This tube is the inner half of a folding arm on a crop-spraying drone. Measured from its inner end, two clamps of 40 mm bore, each 12 mm wide, hold it at 8 and 48 mm, and an M5 bolt passes upright through the first. A joint sleeve of 40.3 mm bore is bonded over the last 50 mm, up to the tube's end at 285 mm, and an upright 8 mm strut inside it crosses the tube at 253 mm. The rotor pulls up with 150 N at 710 mm. Two 4 mm leads and one 2.4 mm lead must enter between the clamps, from the left on some arms and from the right on others, and run outward inside. It works outdoors in spray mist; 600 are needed a year.

The outer clamp sees the most bending: 150 N × 0.662 m = 99 N m. A 40 × 1.5 mm tube in 6061-T6 has a section modulus of 1,683 mm³, so its plain wall sees 59 MPa. Drawn tube is sawn to 285 mm, drilled and anodised.

The leads enter by a 20 mm hole, which leaves room for a grommet. It goes through both side walls, so one tube serves left and right arms. The sides are where bending stress is least, but the clamps put 2.5 kN of shear across this section. Each strip left above and below carries half: 1.24 kN × 10 mm / 76 mm³ = 163 MPa, with the hole taken as square. With the bending it stays under 190 MPa, against a 276 MPa yield.

The 5.5 mm bolt hole lies in the inner clamp, where the bending has run out. The strut's hole is 8.1 mm, which leaves a glue line.

CAD program (CadQuery, mm):

```python
"""Long tube."""

import cadquery as cq

CLEAR = {2.5: 2.7, 3: 3.4, 4: 4.5, 5: 5.5, 6: 6.6}
TUBE_D, TUBE_WALL = 40, 1.5
TUBE_GAP = 10  # from the fold seam to each tube's end
LONG_TUBE = 285
CABLE_WINDOW = 20
CLAMP_INSET = 8
CLAMP_SPAN = 40
WINDOW_X = CLAMP_INSET + CLAMP_SPAN / 2
CROSS_BOLT_X = 42
STRUT_D = 8
STRUT_HOLE = STRUT_D + 0.1


def pipe(diameter, wall, length):
    return cq.Workplane("YZ").circle(diameter / 2).circle(diameter / 2 - wall).extrude(length)


def inner_holes(length):
    return (
        (WINDOW_X, CABLE_WINDOW, "XZ"),
        (CLAMP_INSET, CLEAR[5], "XY"),
        (length + TUBE_GAP - CROSS_BOLT_X, STRUT_HOLE, "XY"),
    )


length = LONG_TUBE
holes = inner_holes(LONG_TUBE)

tube = pipe(TUBE_D, TUBE_WALL, length)
for x, size, plane in holes:
    tube = tube.cut(cq.Workplane(plane).moveTo(x, 0).circle(size / 2).extrude(TUBE_D, both=True))

result = tube
```
